Inside a robot's turning camera head, this part sits above the pan gear and carries a circuit board and the reader of an angle encoder. From the pan axis (x forward, y left) it stands on three M4 posts at (44, ±17) and (−70, 0), whose own feet have 0.15 mm of play; the reader hangs below on M3 screws at (40, ±8) and must stay 0.3 to 1.3 mm from its ring, nominally 0.8. The board, 72 × 70 mm, has M3 holes at (−83/−19, −15/47), and a 12 mm cable tube on the axis has to be turned along with the head. There is room from x −92.5 to 54.5 and from y −24 to 60; 200 a year.

The encoder's gap decides the tolerances. Holes of 4.3 mm on the posts give 0.15 mm of play and holes of 3.2 mm for the reader 0.1 mm. With the posts' own 0.15 mm that is 0.4 mm, so the gap stays between 0.4 and 1.2 mm without adjustment. These holes are drilled in one jig with the board's.

The plate is 3 mm aluminium 5052-H32, laser-cut and flat. Three posts can't rock. It spans 139 × 75 mm, wide at the back under the board, and narrows to 44 mm in front, where it only holds the reader.

Four 4.2 mm holes take clinched standoffs for the board. Such standoffs need 6 mm from the hole's centre to the plate's edge, or the edge bulges and their grip suffers. That puts the rear edge at x −89, as at −88 the rear two would have only 5 mm; 3.5 mm of room is left behind it. The 16 mm hole on the axis takes a rubber grommet, which grips the cable tube and turns it, and forgives a little misalignment.

The model, in FreeCAD:

```python
"""Bridge."""

import FreeCAD as App
import Part
from FreeCAD import Vector

STANDOFF_HOLE = 4.2
BOARD_HOLE_IN = 4
HEAD_BOARD = (72, 70)
CABLE_TUBE_HOLE = 16
BRIDGE_T = 3
BRIDGE_X = (-89, 50)  # the clinched standoffs need 6 from their middle to the edge
BRIDGE_Y = (-22, 53)
BRIDGE_POSTS = ((44, -17), (44, 17), (-70, 0))
HEAD_BOARD_AT = (-51, 16)
READER_R = 40
READER_SCREWS = 16
CLOSE = {3: 3.2, 4: 4.3}
SIDES = (1, -1)


def outline(corners, depth):
    """A polygon plate down from z = 0; a corner's third number is its radius."""
    points = [Vector(x, y, 0) for x, y, radius in corners]
    plate = Part.Face(Part.makePolygon(points + points[:1])).extrude(Vector(0, 0, -depth))
    for x, y, radius in corners:
        middle = Vector(x, y, -depth / 2)
        edges = [e for e in plate.Edges if e.CenterOfMass.distanceToPoint(middle) < 0.01]
        plate = plate.makeFillet(radius, edges)
    return plate


def holes(places, diameter, depth):
    """Holes that go down the z of each place."""
    return [Part.makeCylinder(diameter / 2, depth, place - Vector(0, 0, depth)) for place in places]


def board_holes(size):
    return [Vector(x * (size[0] / 2 - BOARD_HOLE_IN), y * (size[1] / 2 - BOARD_HOLE_IN), 0) for x in SIDES for y in SIDES]


READER_HOLES = [Vector(READER_R, side * READER_SCREWS / 2, 0) for side in SIDES]
FLOOR_POST_HOLES = [Vector(x, y, 0) for x, y in BRIDGE_POSTS]

bridge = outline([
    (BRIDGE_X[0], BRIDGE_Y[0], 3),
    (BRIDGE_X[1], BRIDGE_Y[0], 3),
    (BRIDGE_X[1], -BRIDGE_Y[0], 3),
    (16, -BRIDGE_Y[0], 6),
    (-12, BRIDGE_Y[1], 6),
    (BRIDGE_X[0], BRIDGE_Y[1], 3),
], BRIDGE_T)
bridge = bridge.cut(
    holes([Vector(0, 0, 0)], CABLE_TUBE_HOLE, BRIDGE_T)
    + holes(FLOOR_POST_HOLES, CLOSE[4], BRIDGE_T)
    + holes(READER_HOLES, CLOSE[3], BRIDGE_T)
    + holes([Vector(*HEAD_BOARD_AT, 0) + place for place in board_holes(HEAD_BOARD)], STANDOFF_HOLE, BRIDGE_T)
)

result = bridge
Part.show(result)
```
